- Wall between gearbox and motor in an oil-filled drum motor; it carries the rotor's front bearing.
- Datum: the face towards the gearbox; positive towards the motor.
- Gearbox on one side, stator casing on the other: both have bores of 108 and outsides within 127. The casing's face is at 7. Four M5 screws, a quarter turn apart on a radius of 58.5, pass through.
- Bearing 20 x 42 x 12 at 7 to 19, located both ways. Load at starting: 2,100 N radial, 500 N axial.
- The rotor's air gap is 0.35, so centring matters.
- The winding begins at 28.
- Nine leads pass at radius 38, midway between two screws, through a grommet for a 12 mm hole in a 3 mm panel; its flange is 16.
- One M4 earth screw. Oil must pass freely.
- 2,000 a year.

With an air gap of 0.35, centring comes first. A spigot of 107.98 on each side leaves only 0.02 of play in the 108 bores, and the bearing seat is turned true to them.

I choose A356, gravity die cast: the volume pays for a metal mould, and the dish and hub come out with draft, leaving fits, faces and holes to machine.

The flange is 7 thick and clamped between gearbox and casing. Inside it the web is 6 thick. The hub reaches 24, 4 mm short of the winding, which leaves room for a circlip behind the bearing. An eye of 36 forms the front shoulder, 3 mm high all round.

Three 10 mm holes at radius 38 let oil through. The fourth place takes the leads: a 12 mm hole, counterbored to 18 from the gearbox side, so that 3 mm of panel is left for the grommet. The earth screw has a tapped hole in the web.

The part in CadQuery (millimetres):

```python
"""Motor shield."""

import math
import cadquery as cq

SPIGOT_PLAY = 0.02
DRIVE_BEARING = (20, 42, 12)  # 6004
BORE_CLIPS = {62: (2, 65, 2.15, 7.3, 5.5), 42: (1.75, 44.5, 1.85, 5.9, 4.1), 35: (1.5, 37, 1.6, 5.4, 3.4)}  # DIN 472
CLEARANCE = {3: 3.4, 4: 4.5, 5: 5.5}
GROMMET_HOLE = 12
GROMMET_PANEL = 3
CORE_D, CORE_SCREW_R, FLANGE_T, SPIGOT_D, SPIGOT_L = 126, 58.5, 7, 108, 3
CORE_SCREWS = [(CORE_SCREW_R * math.cos(a), CORE_SCREW_R * math.sin(a)) for a in map(math.radians, range(45, 360, 90))]
SHIELD_WEB_Z = 3
SHIELD_HUB_L = 24
SHIELD_EYE_D = 36
OIL_HOLE_D, OIL_HOLE_R, GROMMET_SEAT_D = 10, 38, 18
SHIELD_OIL_HOLES = [(0, OIL_HOLE_R), (-OIL_HOLE_R, 0), (0, -OIL_HOLE_R)]
LEAD_HOLE, MOTOR_EARTH = (OIL_HOLE_R, 0), (24, -30)
CHAMFER = 0.5
DISH_FILLET = 2

# Turned profile, as (diameter, z)
SHIELD_FRONT = [
    (SPIGOT_D - SPIGOT_PLAY - 2 * CHAMFER, -SPIGOT_L),
    (SPIGOT_D - SPIGOT_PLAY, -SPIGOT_L + CHAMFER),
    (SPIGOT_D - SPIGOT_PLAY, 0),
    (CORE_D, 0),
]
SHIELD_BACK = [
    (CORE_D, FLANGE_T),
    (SPIGOT_D - SPIGOT_PLAY, FLANGE_T),
    (SPIGOT_D - SPIGOT_PLAY, FLANGE_T + SPIGOT_L - CHAMFER),
    (SPIGOT_D - SPIGOT_PLAY - 2 * CHAMFER, FLANGE_T + SPIGOT_L),
]
SHIELD_DISH = [(100, FLANGE_T + SPIGOT_L), (99, SHIELD_WEB_Z), (56, SHIELD_WEB_Z), (54, SHIELD_HUB_L)]
SHIELD_BORE = [
    (DRIVE_BEARING[1] + 2 * CHAMFER, SHIELD_HUB_L),
    (DRIVE_BEARING[1], SHIELD_HUB_L - CHAMFER),
    (DRIVE_BEARING[1], FLANGE_T),
    (SHIELD_EYE_D, FLANGE_T),
    (SHIELD_EYE_D, -SPIGOT_L),
]


def bore_groove(seat, start):
    return cq.Workplane("XY", origin=(0, 0, start)).circle(BORE_CLIPS[seat][1] / 2).extrude(BORE_CLIPS[seat][2])


shield = (
    cq.Workplane("XZ")
    .polyline([(d / 2, z) for d, z in SHIELD_FRONT + SHIELD_BACK + SHIELD_DISH + SHIELD_BORE])
    .close()
    .revolve(360, (0, 0, 0), (0, 1, 0))
)

# Both corners of the dish floor
shield = (
    shield.edges("%CIRCLE")
    .filter(lambda e: abs(e.Center().z - SHIELD_WEB_Z) < 0.01)
    .fillet(DISH_FILLET)
)

shield = shield.cut(bore_groove(DRIVE_BEARING[1], FLANGE_T + DRIVE_BEARING[2]))

shield = (
    shield.copyWorkplane(cq.Workplane("XY", origin=(0, 0, SHIELD_HUB_L)))
    .pushPoints(CORE_SCREWS)
    .hole(CLEARANCE[5])
    .pushPoints(SHIELD_OIL_HOLES)
    .hole(OIL_HOLE_D)
    .pushPoints([MOTOR_EARTH])
    .hole(4)  # M4
)

# Grommet seat, sunk from the front
front = cq.Plane(origin=(0, 0, -SPIGOT_L), xDir=(1, 0, 0), normal=(0, 0, -1))
shield = (
    shield.copyWorkplane(cq.Workplane(front))
    .pushPoints([LEAD_HOLE])
    .cboreHole(GROMMET_HOLE, GROMMET_SEAT_D, SPIGOT_L + SHIELD_WEB_Z - GROMMET_PANEL)
)

result = shield
```
